- Job: carry current from the front of one solar cell to the rear of the next. Sixteen identical conductors share each joint.
- Datum: the middle of the gap between the two cells, on their common middle plane.
- Cells: 182 mm wide, 91 mm long in the direction of the conductor, 0.13 mm thick. Their facing edges are 1 mm either side of the datum.
- The conductors are spaced 11.375 mm apart and soldered along the cell faces.
- A cell gives 7.15 A and about 4 W. Whatever lies on its front shades it.
- The conductor must not touch the cells' edges, and must stay within 0.45 mm of the middle plane.
- It is sealed in rubber between glass panes, from −40 to 85 °C.
- Needed: 2.112 billion a year.

Copper loss and shade pull the diameter in opposite directions. Sixteen 0.3 mm wires cover 4.8 mm of the 182 mm cell, or 2.6% of its light, and lose about 45 mW in copper per cell, or 1.1%. At 0.4 mm the shade grows by 0.9% and the copper saves only 0.5%, so 0.3 mm stays. Soft ETP copper, tinned, conducts and solders well.

The wire is fed from a reel, bent and cut. It lies flat on each face, its axis 0.215 mm from the middle plane, so its far side reaches 0.365 mm. Two arcs of 1 mm radius take it from one side to the other in 1.24 mm. That leaves 0.38 mm of straight wire before each cell edge, so the bend doesn't bear on brittle silicon. Each end runs 86 mm along its cell and stops 5 mm short of the far edge.

The part in OpenSCAD (millimetres):

```openscad
// Cell wire.

$fn = 96;

CELL_T = 0.13;
CELL_GAP = 2;
WIRE_D = 0.3;
WIRE_R = 1;
ON_CELL = 86;
WIRE_Z = (CELL_T + WIRE_D) / 2;
JOG_ANGLE = acos(1 - WIRE_Z / WIRE_R);
JOG = WIRE_R * sin(JOG_ANGLE);  // half the length of the S-bend
WIRE_START = -ON_CELL - CELL_GAP / 2;
lap = ON_CELL;

BEND_STEPS = 24;  // facets along each half of the S-bend

// Stations along the wire: [y, z, slope angle]
path = [
    [WIRE_START, -WIRE_Z, 0],
    for (i = [0 : BEND_STEPS])
        let (a = JOG_ANGLE * i / BEND_STEPS)
            [-JOG + WIRE_R * sin(a), -WIRE_Z + WIRE_R * (1 - cos(a)), a],
    for (i = [1 : BEND_STEPS])
        let (a = JOG_ANGLE * (1 - i / BEND_STEPS))
            [JOG - WIRE_R * sin(a), WIRE_Z - WIRE_R * (1 - cos(a)), a],
    [CELL_GAP / 2 + lap, WIRE_Z, 0]
];

// Round wire of diameter d, swept through the stations
module wire(path, d) {
    n = $fn;
    last = len(path) - 1;
    points = [
        for (p = path, j = [0 : n - 1])
            let (t = 360 * j / n, u = d / 2 * sin(t))
                [d / 2 * cos(t), p[0] - u * sin(p[2]), p[1] + u * cos(p[2])]
    ];
    faces = [
        [for (j = [n - 1 : -1 : 0]) j],
        for (s = [0 : last - 1], j = [0 : n - 1])
            let (k = (j + 1) % n)
                [s * n + j, s * n + k, (s + 1) * n + k, (s + 1) * n + j],
        [for (j = [0 : n - 1]) last * n + j]
    ];
    polyhedron(points = points, faces = faces, convexity = 4);
}

wire(path, WIRE_D);
```
